When a hob tap is turned to its lowest setting, this piece alone decides how much gas still reaches a 1.75 kW burner with a 0.95 mm jet: at most 35% of full flow, and a fitter must be able to raise it with a screwdriver from above. Its hole in the brass tap, measured down from the top face, is 5 mm wide to 6.5 mm, threaded M4 x 0.5 to 13.3 mm, and 3.5 mm wide to 16.7 mm, where a 118 degree drill point leads into a 2.2 mm outlet; gas at 20 mbar enters from the side at 15.5 mm and must not escape upward. Two go into each hob, 100,000 a year.

Low flow should not depend on how a fitter sets a needle, so a drilled orifice meters it. At 0.5 mm its area is 0.196 mm², in series with the jet's 0.709 mm²: 0.196 / √(0.196² + 0.709²) = 27% of full flow.

Screwed home, the conical tip sits on the hole's drill point and gas can only pass the orifice. Backed off, more gas slips round the tip. The head's shoulder stays 1 mm clear of its step, so the tip always seats first.

A 2.8 mm neck leaves a ring of space in the 3.5 mm hole, and a 1 mm cross hole picks up the gas at any angle. The 4.9 mm head carries a groove for a 3.5 x 1 mm O-ring, squeezed by a quarter, which seals the top and keeps the setting.

It is turned from brass C360, with seat and orifice in one chucking, then slotted and cross-drilled.

The part in OpenSCAD (millimetres):

```openscad
// Semi rapid bypass screw, in its place when screwed home: z points up, and the tap's top face is at z = 36.5.

$fn = 96;
EPS = 0.01;

// How far a wall that leans by this angle moves sideways.
function run(rise, angle) = rise * tan(angle);

DRILL_POINT = 31; // lean of a 118 degree drill's lip
BYPASS = 0.5;
GATE_THREAD = 4;
GATE_PITCH = 0.5;
GATE_HEAD = 5;
GATE_FLOOR = 19.8;
GATE_TOP = 36;
GATE_PLAY = 0.1;
GATE_SLOT = 1;
GATE_TIP = 1.6;
GATE_NECK = 2.8;
GATE_CROSS_D = 1;
GATE_CROSS_Z = 21;
GATE_THREAD_Z = 23.6;
GATE_SHOULDER_Z = 31;
GATE_CORE = GATE_THREAD - GATE_PITCH;
GATE_TIP_Z = GATE_FLOOR - run((GATE_CORE - GATE_TIP) / 2, DRILL_POINT);
ORING_Z = 32.6;
ORING_GROOVE_D = 3.5;
ORING_GROOVE_W = 1.5; // a cord of 1 is squeezed by a quarter

// Radius and height, from the tip up.
function bypass_outline() =
    let (neck = GATE_NECK / 2, thread = GATE_THREAD / 2, head = (GATE_HEAD - GATE_PLAY) / 2)
    [
        [GATE_TIP / 2, GATE_TIP_Z],
        [neck, GATE_TIP_Z + run(neck - GATE_TIP / 2, DRILL_POINT)],
        [neck, GATE_THREAD_Z],
        [thread, GATE_THREAD_Z + thread - neck],
        [thread, GATE_SHOULDER_Z],
        [head, GATE_SHOULDER_Z],
        [head, GATE_TOP]
    ];

// Screwed onto its seat, it passes the simmer gas through its cross hole and its calibrated orifice; backed off, it passes more.
module bypass_screw(bypass) {
    difference() {
        rotate_extrude()
            polygon(concat([[0, GATE_TIP_Z]], bypass_outline(), [[0, GATE_TOP]]));

        // cross hole
        translate([0, 0, GATE_CROSS_Z])
            rotate([90, 0, 0])
                cylinder(h = GATE_HEAD, d = GATE_CROSS_D, center = true);

        // orifice
        translate([0, 0, GATE_CROSS_Z - GATE_HEAD])
            cylinder(h = GATE_HEAD, d = bypass);

        // groove
        rotate_extrude()
            translate([ORING_GROOVE_D / 2, ORING_Z - ORING_GROOVE_W / 2])
                square([GATE_HEAD, ORING_GROOVE_W]);

        // slot
        translate([-GATE_HEAD / 2, -GATE_SLOT / 2, GATE_TOP - GATE_SLOT])
            cube([GATE_HEAD, GATE_SLOT, GATE_SLOT + EPS]);
    }
}

bypass_screw(BYPASS);
```
